Fitters in work gloves set a heater's temperature on a sealed keypad. This part is the keypad's outer skin and its four keys: up, down, mode and start/stop.

Datum: keypad middle, x right, y up the panel.
- It lies in a panel recess, 107 × 89 mm at this level, on a flat film that covers the whole keypad. Its face is to be flush with the panel, 0.3 mm above that film.
- Snap domes, 8.4 mm across, sit in 8.8 mm holes through that film and stand 0.2 mm above it. Up is at (19, 24.5), down at (19, 0.5), the other two at (37.5, 24.5) and (37.5, 0.5). They snap at 3 N and travel 0.4 mm.
- Display fields to be seen: 31 × 17 mm at (−30.5, 24), 12 × 17 mm at (0, 24), and a 3 mm lamp at (−10.5, 29).
- At most 20 N per key; keys must be found by touch.
- Oily hands, swarf, 5 to 40 °C.
- 2,000 pieces a year.

A gloved finger needs large keys with an edge it can feel, yet the skin must stay closed against oil. I form all four keys in one 0.3 mm polycarbonate film, so no gap runs round a key.

Each key has a rim 0.6 mm high. Inside the rim the film drops until it lies on the dome, 0.2 mm above the surrounding face. A press therefore moves the dome at once, and only thin film has to flex through the 0.4 mm of travel.

The round keys are 18 mm across. The arrows are 18 mm long but 14 mm wide: at 18.5 mm spacing, two 18 mm keys would stand only 0.5 mm apart, and now there is about 3 mm. Their shape also shows up and down.

The rims' outer flanks slope, 0.5 mm across for 0.6 mm of height, so the heated film draws over the tool and releases. The 106 × 88 mm outline and the openings for display and lamp are routed after forming.

The model, in FreeCAD:

```python
"""Key overlay."""

import math

import FreeCAD as App
import Part
from FreeCAD import Vector

KEYPAD = (106, 88)
KEYPAD_R = 3
FILM_T = 0.3
EMBOSS_H = 0.6
EMBOSS_RUN = 0.5
DOME_H = 0.5
WINDOWS, WINDOW_Y, WINDOW_H, WINDOW_R = ((-30.5, 31), (0, 12)), 24, 17, 2.5
LAMP, LAMP_D = (-10.5, 29), 3  # wide enough for the cutter
KEY_D, ARROW_W, KEY_ROWS, ARROW_X, ROUND_X = 18, 14, (24.5, 0.5), 19, 37.5
KEYS = [(x, y) for x in (ARROW_X, ROUND_X) for y in KEY_ROWS]


def rounded_plate(x, y, width, height, radius):
    plate = Part.makeBox(width, height, FILM_T, Vector(x - width / 2, y - height / 2, 0))
    corners = [e for e in plate.Edges if e.BoundBox.ZLength > FILM_T / 2]
    return plate.makeFillet(radius, corners)


def keypad():
    openings = [rounded_plate(x, WINDOW_Y, width, WINDOW_H, WINDOW_R) for x, width in WINDOWS]
    openings.append(Part.makeCylinder(LAMP_D / 2, FILM_T, Vector(*LAMP, 0)))
    return rounded_plate(0, 0, *KEYPAD, KEYPAD_R).cut(openings)


def key_outline(x, inset, z):
    if x == ROUND_X:
        return Part.Wire([Part.makeCircle(KEY_D / 2 - inset, Vector(0, 0, z))])
    half_width, length = ARROW_W / 2 - inset, KEY_D - inset
    ellipse = Part.Ellipse(
        Vector(0, length - KEY_D / 2, z),
        Vector(-half_width, -KEY_D / 2, z),
        Vector(0, -KEY_D / 2, z),
    )
    end = math.acos(inset / length)  # where the straight base meets the ellipse
    base = Part.LineSegment(ellipse.value(end), ellipse.value(-end))
    return Part.Wire([ellipse.toShape(-end, 0), ellipse.toShape(0, end), base.toShape()])


def key_embossing(z):
    """Up, down, mode and start/stop, standing on z. Each has a raised rim; the film inside it lies on the dome and flexes."""
    rim, dish = ((0, 0), (EMBOSS_H, EMBOSS_RUN)), ((EMBOSS_H, 3 * EMBOSS_RUN), (DOME_H - FILM_T, 4 * EMBOSS_RUN))
    keys = []
    for x, y in KEYS:
        outer, inner = [
            Part.makeLoft([key_outline(x, inset, rise) for rise, inset in sections], True, True)
            for sections in (rim, dish)
        ]
        place = App.Placement(Vector(x, y, z), App.Rotation(Vector(0, 0, 1), 180 * KEY_ROWS.index(y)))
        keys.append(outer.cut(inner).transformed(place.toMatrix()))
    return keys


overlay = keypad()
overlay = overlay.fuse(key_embossing(FILM_T))
overlay = overlay.cut(key_embossing(0))

result = overlay
Part.show(result)
```
